Each of an aircraft's two tail booms is a box tube, 40 mm wide, 80 mm high, with 1.8 mm walls. It is strong enough but too limber up and down. Design a stiffener for its upper and lower faces, the same for both: 48 a year.

Datum: wing spar, measured aft along the boom. The tube starts at 205 mm. Inside it, plates from the wing reach to 430 mm. Four M6 screws enter them from below through the tube's lower face, at 320 and 390 mm, 10.25 mm to either side of the middle. From 1,560 mm a second tube lies inside the first.

The tail pushes down with 800 N on each boom at 2,214 mm. A light outer skin, rounded across, leaves 20 mm over the middle of the tube's face at 450 mm, and 10 mm at 1,560 mm, where only 5 mm is left over the face's edges.

Stiffness in bending grows with the square of the distance from the middle, so the metal belongs outside the tube's upper and lower faces. I bond on flat strips of 7075-T6, 8 mm thick, which fit under the skin even toward the tail, since they are narrow there.

At the wing end the strip is 38 mm wide, nearly the tube's width. The bare tube has 354,000 mm⁴; two strips bring it to 1,540,000, over four times as much. The stress where the wing's plates end, with 800 N at 1,784 mm, falls from 161 to 45 MPa.

That full width lasts to 470 mm, just past the plates. From there the moment falls toward the tail, and the strip tapers to 12 mm at 1,560 mm, where the second tube takes over. The narrow end alone does not ease the load into the glue. At 8 mm thick it would carry 32 MPa, so each millimetre of its width would hand over 250 N, where a full-width end would hand over 120, and it might peel. So the outer face has a milled bevel over the last 100 mm, from 8 mm down to 1 mm; that leaves 54 N per millimetre.

Four 6.6 mm holes pass the M6 screws. Upper strips have them too, so that one laser-cut shape serves all four places. The lower strips are turned over, so that their bevel faces outward too.

The model, in build123d:

```python
"""Boom cap. x along the boom, z outward: the lower one is turned over. The screws of the wing joint pass through the lower one."""

from build123d import *

BOOM_CAP, CAP_THICK = [(205, 19), (470, 19), (1560, 6)], 8  # bonded over and under the front tube: along, half width
CAP_BEVEL = 100, 1  # milled on the outer face at the tail end, to ease the load into the glue: length, thickness left
BOOM_BOLTS = (320, 390)
SPIGOT_X = 10.25


def outline(*runs):
    """A flat face: each run is a point, or a list of points on a curve; straight lines join them."""
    runs = [[Vector(p) for p in run] if isinstance(run, list) else [Vector(run)] for run in runs]
    edges = []
    for run, following in zip(runs, runs[1:] + runs[:1]):
        edges += [Edge.make_spline(run)] if len(run) > 1 else []
        edges += [Edge.make_line(run[-1], following[0])] if (run[-1] - following[0]).length > 1e-5 else []
    face = Face(Wire(edges))
    return face if face.normal_at().Z > 0 else -face


WAYS = (-1, 1)


def boom_screws():
    return [(way * SPIGOT_X, s) for s in BOOM_BOLTS for way in WAYS]


face = outline(*BOOM_CAP, *((s, -half) for s, half in BOOM_CAP[::-1]))
thick = CAP_THICK
holes = [(s, x, 6.6) for x, s in boom_screws()]
windows = ()
keep = None

with BuildPart() as piece:
    with BuildSketch():
        add(face)
        if keep:
            add(keep, mode=Mode.INTERSECT)
        for window in windows:
            add(window, mode=Mode.SUBTRACT)
    extrude(amount=thick / 2, both=True)
    for x, y, d in holes:
        with Locations((x, y)):
            Hole(d / 2)
    long, left = CAP_BEVEL
    split(bisect_by=Plane((BOOM_CAP[-1][0] - long, 0, thick / 2), z_dir=Vector(left - thick, 0, -long)))

result = piece.part
```
